Bonded behind a 105.9 × 28 × 1 mm metal door plate, this part turns the door into a lever that draws a drive tray into its bay and pushes it out. From the tray's centreline (x), the plate's face (y) and the tray's underside (z), 0.5 above the plate's lower edge, the hinge is a 1.95 pin at x −39, y 7, running in gaps 2.8 wide, centred on z 4.75 and 22.25; the bay's post has its edge at x −53, from y 7.8 to 9, with 4 free beside the tray, and may press with 45 N either way on a single point. A bought latch grips a head 3 wide on a neck at x 44.5, z 20.3, as far back as y 7, a spring's leg must reach the plate at x −24, z 10.2, and a light window with a 3.2 rim sits at x 43, z 13.5. The free end takes 20 N; 200,000 a year.

Claws, hinge ears and latch head in one thin piece suit die-cast zinc, with the ears drilled and reamed in line afterwards.

Each ear ends in a fork round the post: a claw behind it pulls the tray in, a heel ahead of it pushes the tray out. The heel is the weaker. With 45 N at its tip, 6.2 from a root 2.8 deep and 2.3 thick, it sees 45 × 6.2 / 3.0 = 93 MPa, under half of zinc's yield.

The ears run on as ribs, 7 deep as far as x 26, to stiffen a web only 1 thick. A bed 0.1 deep in the web's face sets the thickness of the glue. A slot lets the spring's leg through to the plate.

The striker's head has a lead-in round its nose, and a window in the web under each side of it, so it needs no slide in the die. A round seat, 3.4 across, traps the light window's rim.

The part in CadQuery (millimetres):

```python
"""Door carrier."""

from math import radians, tan
import cadquery as cq

WIDTH = 105.9
HEIGHT = 28
SIDE = WIDTH / 2
MID = 13.5  # middle height of the door
PLAY = 0.1
FIT = 2 * PLAY  # clearance across a moulded seat
CORNER_R = 0.5
DOOR_T, WEB_T, WEB_X, WEB_H = 1, 1, (-48.5, SIDE - FIT), 27.6
WEB_NOTCH = ((48.5, 51.5), (25.5, HEIGHT))  # in the web's top edge, near its free end
GLUE_X, GLUE_H, GLUE_GAP = (-47, 39), 24.6, 0.1  # a bed for the glue; round it the web lies on the plate's bare back
DOOR_BACK = DOOR_T + WEB_T
PIVOT_X, PIVOT_Y = -39, 7
HINGE_D = 2
EAR_OFF, EAR_T, EAR_DRAFT, EAR_R = 9, 2.4, 2, 0.4  # from the door's middle
CLAW_TIP, CLAW_LAND, CLAW_ROOT, CLAW_BACK, EAR_END = (-55.5, 9.1), 1, (-49, 8.9), 14.5, -24
HEEL_TIP, HEEL_LAND, HEEL_ROOT, HEEL_FOOT = (-55.2, 3.1), 0.8, (CLAW_ROOT[0], 3.8), -53.5
FORK = [CLAW_TIP, CLAW_ROOT, HEEL_ROOT, HEEL_TIP, (HEEL_TIP[0], HEEL_TIP[1] - HEEL_LAND), (HEEL_FOOT, DOOR_T)]
DOOR_RIB_X, DOOR_RIB_Y = (26, 38), 8
LIGHT_X, LIGHT_D = 43, 2
LENS_RIM_D, LENS_RIM_T, LENS_BOSS_D, LENS_BOSS_Y = 3.2, 1, 5.4, 2.9  # the light window's rim and its seat
LATCH_X, LATCH_Z = 44.5, 20.3
SLIDER_Y = (7, 16)
NECK_W, HEAD_W, HEAD_Y, STRIKER_H, STRIKER_LEAD, STRIKER_WINDOW = 1.4, 3, 5, 2.4, 0.6, 4.6
WALL = 2.2
COIL_PITCH, COILS = 0.85, 8
SPRING_TOP, FIXED_HEADING, DOOR_HEADING = 17.2, 60, -14
LEG_SLOT_X, LEG_SLOT_H = (-29.5, -22.5), 2
WRAP = 360 * COILS + 180 - FIXED_HEADING + DOOR_HEADING


def across(y):
    """A workplane drawn in x and z, that looks toward the door."""
    return cq.Workplane("XZ", origin=(0, y, 0))


def about(middle, width):
    return middle - width / 2, middle + width / 2


def span(u, v, depth, corner=0):
    """A plate between two pairs of limits in x and z, from the door plate's back toward the rear."""
    plate = (
        across(DOOR_T)
        .center(sum(u) / 2, sum(v) / 2)
        .rect(u[1] - u[0], v[1] - v[0])
        .extrude(-depth)
    )
    return plate.edges("|Y").fillet(corner) if corner else plate


def glue_bed(leg_z):
    """The glue's bed in the web, which keeps clear of the spring's slot."""
    return span(GLUE_X, about(MID, GLUE_H), GLUE_GAP, CORNER_R).cut(
        span((LEG_SLOT_X[0] - WALL, LEG_SLOT_X[1] + WALL), about(leg_z, LEG_SLOT_H + 2 * WALL), GLUE_GAP, CORNER_R)
    )


# Two ears, each with a claw and a heel, that run on as ribs; they thin toward the rear
tip_x, tip_y = CLAW_TIP
rear_t = EAR_T - 2 * (CLAW_BACK - DOOR_T) * tan(radians(EAR_DRAFT))
ear = (
    cq.Workplane("YZ", origin=(0, 0, MID - EAR_OFF))
    .polyline([(DOOR_T, -EAR_T / 2), (CLAW_BACK, -rear_t / 2), (CLAW_BACK, rear_t / 2), (DOOR_T, EAR_T / 2)])
    .close()
    .extrude(WIDTH, both=True)
)
carrier = (
    cq.Workplane("XY")
    .polyline([
        (DOOR_RIB_X[1], DOOR_T), (DOOR_RIB_X[1], DOOR_BACK), (DOOR_RIB_X[0], DOOR_RIB_Y), (EAR_END, DOOR_RIB_Y),
        (PIVOT_X, CLAW_BACK), (CLAW_ROOT[0], CLAW_BACK), (tip_x, tip_y + CLAW_LAND), *FORK,
    ])
    .close()
    .extrude(HEIGHT)
    .intersect(ear.union(ear.translate((0, 0, 2 * EAR_OFF))))
)

# Web, with a slot for the spring's leg and a window under each side of the striker's head
leg_z = SPRING_TOP - COIL_PITCH * WRAP / 360
web = (
    span(WEB_X, about(MID, WEB_H), WEB_T, CORNER_R)
    .cut(span(*WEB_NOTCH, WEB_T))
    .cut(span(LEG_SLOT_X, about(leg_z, LEG_SLOT_H), WEB_T, CORNER_R))
    .cut(span(about(LATCH_X, STRIKER_WINDOW), about(LATCH_Z, STRIKER_H), WEB_T))
)
carrier = (
    carrier.union(web)
    .edges("|X")
    .filter(
        lambda e: abs(e.Center().y - DOOR_BACK) < PLAY / 2
        and abs(e.Length() + WEB_X[0] - DOOR_RIB_X[1]) < PLAY
    )
    .fillet(EAR_R)
    .cut(glue_bed(leg_z))
)

# Striker, with a lead-in all round its nose
nose = SLIDER_Y[0] - HEAD_Y
neck = (
    cq.Workplane("XY", origin=(LATCH_X, (DOOR_T + HEAD_Y) / 2, LATCH_Z))
    .rect(NECK_W, HEAD_Y - DOOR_T)
    .extrude(STRIKER_H / 2, both=True)
)
head = (
    cq.Workplane("XY", origin=(LATCH_X, HEAD_Y, LATCH_Z))
    .polyline([
        (-HEAD_W / 2, 0), (HEAD_W / 2, 0), (HEAD_W / 2, nose / 3),
        (NECK_W / 2, nose), (-NECK_W / 2, nose), (-HEAD_W / 2, nose / 3),
    ])
    .close()
    .extrude(STRIKER_H / 2, both=True)
    .faces(">Y")
    .edges("|X")
    .chamfer(STRIKER_LEAD)
)
carrier = carrier.union(neck.union(head))

# Seat of the light window
boss = across(DOOR_BACK).center(LIGHT_X, MID).circle(LENS_BOSS_D / 2).extrude(DOOR_BACK - LENS_BOSS_Y)
carrier = (
    carrier.union(boss)
    .copyWorkplane(across(DOOR_T))
    .pushPoints([(LIGHT_X, MID)])
    .cboreHole(LIGHT_D, LENS_RIM_D + FIT, LENS_RIM_T + PLAY)
)

# Hinge
carrier = carrier.cut(
    cq.Workplane("XY").center(PIVOT_X, PIVOT_Y).circle(HINGE_D / 2).extrude(HEIGHT)
)

result = carrier
```
